- Guides a lifting platform sideways and stops it at the bottom; four per vehicle, 800 a year.
- Datum: top face of the aluminium base plate.
- The base has a 40 mm hole and four M6 threads on a 64 mm circle.
- A 25 mm hardened rod hangs from the platform. Its lower end moves between 17 and 81 mm above the datum.
- Two composite bushes, 25 x 28 x 25 mm, must stay fully on the rod.
- The platform's underside must come to rest at 138 mm.
- Side load: 1.3 kN at the platform, which rises to 202 mm; play may put all of it on one column. If a switch fails, the platform is driven down with 10 kN per column.
- Room: a gear's teeth pass 41.5 mm from the axis, from 8 mm up.

With the platform up, the rod's end is at 81 mm, so both bushes must sit above that. They fill a 28 mm bore from 87 to 137 mm, 1 mm below the top face, which stays free to act as the stop.

The column is turned from 6061 with spigot, bore and top face true to one axis. The tube is 44 mm outside and 26 mm inside. At the flange the side load gives 1300 × 194 = 252 N m on 7340 mm³, or 34 MPa. The stop face has about 830 mm², so 10 kN presses it with 12 MPa.

An 80 mm flange, 8 mm thick, holds the four screws and stays 1.5 mm clear of the gear's teeth. A 6 mm spigot centres it in the base. The bore runs right through, and its mouth is chamfered for pressing in the bushes.

The part in CadQuery (millimetres):

```python
"""Guide column."""

import cadquery as cq

OVERRUN = 2  # from each limit switch to its hard stop
FLOOR_Z = 37
SEAT = 1
BUSH_D = 28
BASE_T = 25
BASE_Z = FLOOR_Z - SEAT + BASE_T
GUIDE_BUSH = 25
COLUMN_PILOT = 40
COLUMN_CIRCLE = 64
PLATFORM_Z = 201
CLEAR = {3: 3.4, 4: 4.5, 5: 5.5, 6: 6.6, 8: 9, 10: 11, 12: 13.5}

COLUMN_H = PLATFORM_Z - OVERRUN - BASE_Z  # its top is the lower hard stop
COLUMN_SEAT = COLUMN_H - 1 - 2 * GUIDE_BUSH

pilot, bush = COLUMN_PILOT / 2 - 0.02, BUSH_D / 2
outside = [(13, -6), (pilot - 0.8, -6), (pilot, -5.2), (pilot, 0), (40, 0), (40, 8), (22, 8), (22, COLUMN_H)]
inside = [(bush + 0.8, COLUMN_H), (bush, COLUMN_H - 0.8), (bush, COLUMN_SEAT), (13, COLUMN_SEAT)]

column_screws = (
    cq.Workplane("XY")
    .polarArray(COLUMN_CIRCLE / 2, 45, 360, 4)
    .circle(CLEAR[6] / 2)
    .extrude(8)
)

column = (
    cq.Workplane("XZ")
    .polyline([*outside, *inside])
    .close()
    .revolve(360, (0, 0, 0), (0, 1, 0))
    .cut(column_screws)
)

result = column
```
